This plate closes the underside of a 2.4 kg quadcopter and clamps four 5 mm thick arm roots against a plate above. Measured from the rotor pattern's centre, x across and y to the rear, M3 button screws pass up through it at (±20.3, ±35.0) and (±9.2, ±29.9) mm, and into two nose posts at (±15.25, -74). Two upright camera plates, 2 mm thick, stand in it on 12 mm long tabs centred at (±10.5, -71). Other M3 button heads, 5.7 mm across, lie above it at (±15.25, ±15.25); a hex key must reach them from below, but they must not drop out. Each arm lifts 25 N at a point 110 mm outside its outer screw, which loads the inner screw's head with 229 N and the outer one's with 254 N. It lands on grass and gravel. We need 50,000 a year.

The plate must be stiff, light and flat, with many holes and no height, so I rout it from 3 mm phenolic laminate on a carbon-fabric base. An outer screw's 254 N spreads over the ring between a 5.7 mm head and a 3.2 mm hole, 17.5 mm², which gives 15 MPa.

The outline is about 127 x 55 mm. It is widest at the arm roots, ends just behind the rear pair and runs forward past the camera plates. Four windows lighten the stretch between.

The key holes are 5 mm: wide enough for the key, too small for a 5.7 mm head. The camera slots have 0.1 mm of play. A round cutter leaves round corners, so I relieve these sideways and each tab bears on the full ends of its slot. That leaves about 1.5 mm of laminate between a slot's relief and the nearby post hole, the narrowest land in the plate. An 8 mm hole marks the centre.

CAD program (FreeCAD, mm):

```python
"""Bottom plate."""

import math

import FreeCAD as App
import Part
from FreeCAD import Vector

BOTTOM_T = 3
CHEEK_T = 2
ROTOR_X, ROTOR_Y = 111.5, 96.5
ROTORS = {"front right": (-1, -1, -1, -35), "front left": (1, -1, 1, -10), "rear left": (1, 1, -1, 66), "rear right": (-1, 1, 1, -7)}
ARM_ANGLE = 34
ARM_HOLES = [(-110, 0), (-122, 2)]
M3_CLEAR = 3.2
STACK = 30.5
NOSE_POST = (15.25, -74)
WAIST = [(28.5, -33.5, 5), (20, -23, 8), (20, 23, 8), (28.5, 33.5, 5)]
BOTTOM_EDGE = [(6, -83.5, 2), (9.5, -86.5, 3), (17, -82, 9), (21, -72.5, 8), (16, -62, 8), (16, -45, 5), (23.5, -41.5, 5), *WAIST, (22.5, 43, 5), (9, 36.5, 6)]
WINDOW_R = 1.1
CHIN_WINDOWS = [[(1.5, -58), (10, -58), (1.5, -47)], [(11, -54), (11, -42), (2, -42)]]
CENTRE_HOLE_D = 8
DRIVER_HOLE_D = 5
CAMERA_W = 19
CHEEK_X = (CAMERA_W + CHEEK_T) / 2
LOW_TAB = (-71, 12)
TAB_PLAY = 0.1


def on_arm(x, y=0.0):
    """Where a point of the rear left arm lies in plan."""
    p = App.Rotation(Vector(0, 0, 1), ARM_ANGLE).multVec(Vector(x, y, 0))
    return ROTOR_X + p.x, ROTOR_Y + p.y


def both(point):
    return [(-point[0], *point[1:]), point]


def four(point):
    return [(sx * point[0], sy * point[1]) for sx, sy, *_ in ROTORS.values()]


OUTER_BOLTS, INNER_BOLTS = (four(on_arm(*hole)) for hole in ARM_HOLES)
STACK_BOLTS = four((STACK / 2, STACK / 2))


def rounded(corners):
    """The face inside corners (x, y, radius)."""
    points = [Vector(x, y, 0) for x, y, _ in corners]
    arcs = []
    for i, (x, y, radius) in enumerate(corners):
        corner = points[i]
        back = (points[i - 1] - corner).normalize()
        ahead = (points[(i + 1) % len(points)] - corner).normalize()
        half_angle = back.getAngle(ahead) / 2
        reach = radius / math.tan(half_angle)
        middle = (back + ahead).normalize() * (radius / math.sin(half_angle) - radius)
        arcs.append((corner + back * reach, corner + middle, corner + ahead * reach))
    edges = []
    for i, arc in enumerate(arcs):
        edges.append(Part.LineSegment(arcs[i - 1][2], arc[0]).toShape())
        edges.append(Part.Arc(*arc).toShape())
    return Part.Face(Part.Wire(edges))


def symmetric(half):
    return rounded(half + [(-x, y, r) for x, y, r in reversed(half)])


def window_pair(corners):
    return [rounded([(side * x, y, WINDOW_R) for x, y in corners]) for side in (1, -1)]


def tab_slots(tab):
    """Square-ended slots: their corners are relieved sideways, so that the tab bears on both ends."""
    width, length = CHEEK_T + TAB_PLAY, tab[1] + TAB_PLAY
    x, y = width / 2, length / 2
    side_y = y - 2 * WINDOW_R
    relief_x, relief_y = x + WINDOW_R, y - WINDOW_R
    edges = [
        Part.LineSegment(Vector(-x, -y, 0), Vector(x, -y, 0)),
        Part.Arc(Vector(x, -y, 0), Vector(relief_x, -relief_y, 0), Vector(x, -side_y, 0)),
        Part.LineSegment(Vector(x, -side_y, 0), Vector(x, side_y, 0)),
        Part.Arc(Vector(x, side_y, 0), Vector(relief_x, relief_y, 0), Vector(x, y, 0)),
        Part.LineSegment(Vector(x, y, 0), Vector(-x, y, 0)),
        Part.Arc(Vector(-x, y, 0), Vector(-relief_x, relief_y, 0), Vector(-x, side_y, 0)),
        Part.LineSegment(Vector(-x, side_y, 0), Vector(-x, -side_y, 0)),
        Part.Arc(Vector(-x, -side_y, 0), Vector(-relief_x, -relief_y, 0), Vector(-x, -y, 0)),
    ]
    slot = Part.Face(Part.Wire([edge.toShape() for edge in edges]))
    return [slot.translated(Vector(cx, cy, 0)) for cx, cy in both((CHEEK_X, tab[0]))]


def holes(diameter, points):
    return [Part.makeCylinder(diameter / 2, BOTTOM_T, Vector(x, y, 0)) for x, y in points]


up = Vector(0, 0, BOTTOM_T)
openings = tab_slots(LOW_TAB)
for window in CHIN_WINDOWS:
    openings += window_pair(window)

cutters = [face.extrude(up) for face in openings]
cutters += holes(CENTRE_HOLE_D, [(0, 0)])
cutters += holes(M3_CLEAR, OUTER_BOLTS + INNER_BOLTS + both(NOSE_POST))
cutters += holes(DRIVER_HOLE_D, STACK_BOLTS)

plate = symmetric(BOTTOM_EDGE).extrude(up).cut(cutters)

result = plate
Part.show(result)
```
